- Part of a drone's three-axis camera mount: it hangs the roll motor from the pan motor. 60 a year.
- Datum: where the pan and roll axes cross; x forward, z up.
- Pan motor output: faces down at z = 70, with four M2.5 threads on 10 mm radius at 45° and an 8 mm hollow centre.
- Roll motor: 42 mm across, its back face at x = -77, with four M2.5 threads on 14 mm radius at 45° and an 8 mm hollow centre.
- Leads pass through both motor centres, and one backward at z = 50; at each place a protective bush needs an 8 mm hole.
- Two stop pins with 4.2 mm shanks: one upright, 27 mm behind the pan axis; one pointing forward, 28 mm above the roll axis.
- It swings 171° each way and must stay within 95 mm of the pan axis.
- It carries 0.44 kg, centred about 17 mm behind the pan axis. A hard landing multiplies that weight by nine.

Two motor faces at right angles call for one bent strip. I laser-cut it from 3 mm 5052-H32, which bends without cracking at a 4 mm inside radius, and fold it once.

The upper leg lies under the pan output. The rear leg drops behind the roll motor, with its outer face 80 mm from the pan axis, inside the swing limit. Both legs are 38 mm wide with round ends, which leaves 3.5 mm of metal outside the roll motor's screw holes.

In a hard landing about 40 N acts some 63 mm ahead of the rear leg, so that leg bends with about 2.5 N·m. Its weakest section is at the 8 mm lead hole, where 30 mm of width remains: about 56 MPa, under a third of yield.

The hollow motor centres get matching 8 mm holes, so leads run along the axes and twist instead of being dragged. The two 4.2 mm holes hold the pressed-in stop pins.

The part in CadQuery (millimetres):

```python
"""Pan arm, drawn upside down: z runs down from the pan output's face (z = 70 in the brief), and x forward from the rear leg's outer face (x = -80)."""

import math
import cadquery as cq

M2_5_CLEAR = 2.9
BELLY_Z = 341
PRESS_NUT_HOLE = 4.2
BELLY_PLATE_T = 3
BELLY_PLATE_Z = BELLY_Z - BELLY_PLATE_T
TILT_Z = 224
DAMPER_H = 22
GIMBAL_PLATE = (104, 88, 2)
GIMBAL_PLATE_Z = BELLY_PLATE_Z - DAMPER_H - GIMBAL_PLATE[2]
GIMBAL_MOTOR_H = 20
GIMBAL_BORE = 8
GIMBAL_CASE_R, GIMBAL_OUTPUT_R, GIMBAL_SCREW_ANGLES = 14, 10, (45, 135, 225, 315)
BRACKET_T = 3
BRACKET_W = 38
BRACKET_R = 4
ROLL_X = -57  # face of the roll motor
PAN_DROP = GIMBAL_PLATE_Z - GIMBAL_MOTOR_H - TILT_Z
LEAD_HOLE = 8
PAN_LEAD_Z = 50
PAN_STOP_R = 27
ROLL_STOP_R = 28


def polar(radius, angle):
    return radius * math.cos(math.radians(angle)), radius * math.sin(math.radians(angle))


def bracket(thickness, width, radius, first, second, first_holes, second_holes):
    """An angle with round ends. Its outer faces lie on z = 0 and x = 0, and the ends' centres first along x and second along z.
    A hole is (from the end's centre away from the bend, across, diameter)."""
    bend = radius + thickness
    angle = (
        cq.Workplane("XZ")
        .polyline([(0, 0), (first, 0), (first, thickness), (thickness, thickness), (thickness, second), (0, second)])
        .close()
        .extrude(width / 2, both=True)
        .edges(cq.selectors.NearestToPointSelector((0, 0, 0))).fillet(bend)
        .edges(cq.selectors.NearestToPointSelector((thickness, 0, thickness))).fillet(radius)
    )
    for plane, length, holes, way in (
        (cq.Plane.named("XY"), first, first_holes, 1),
        (cq.Plane((0, 0, 0), (0, 0, 1), (-1, 0, 0)), second, second_holes, -1),
    ):
        end = (
            cq.Workplane(plane)
            .moveTo(length, -width / 2)
            .threePointArc((length + width / 2, 0), (length, width / 2))
            .close()
            .extrude(way * thickness)
        )
        angle = angle.union(end)
        for along, across, d in holes:
            angle = angle.cut(cq.Workplane(plane).moveTo(length + along, across).circle(d / 2).extrude(way * thickness))
    return angle


def motor_holes(bore, radius):
    return [(0, 0, bore), *[(*polar(radius, angle), M2_5_CLEAR) for angle in GIMBAL_SCREW_ANGLES]]


PAN_REACH = BRACKET_T + GIMBAL_MOTOR_H - ROLL_X
PAN_ARM = (
    BRACKET_T, BRACKET_W, BRACKET_R, PAN_REACH, PAN_DROP, [*motor_holes(GIMBAL_BORE, GIMBAL_OUTPUT_R), (-PAN_STOP_R, 0, PRESS_NUT_HOLE)],
    [*motor_holes(GIMBAL_BORE, GIMBAL_CASE_R), (-PAN_LEAD_Z, 0, LEAD_HOLE), (-ROLL_STOP_R, 0, PRESS_NUT_HOLE)])

result = bracket(*PAN_ARM)
```
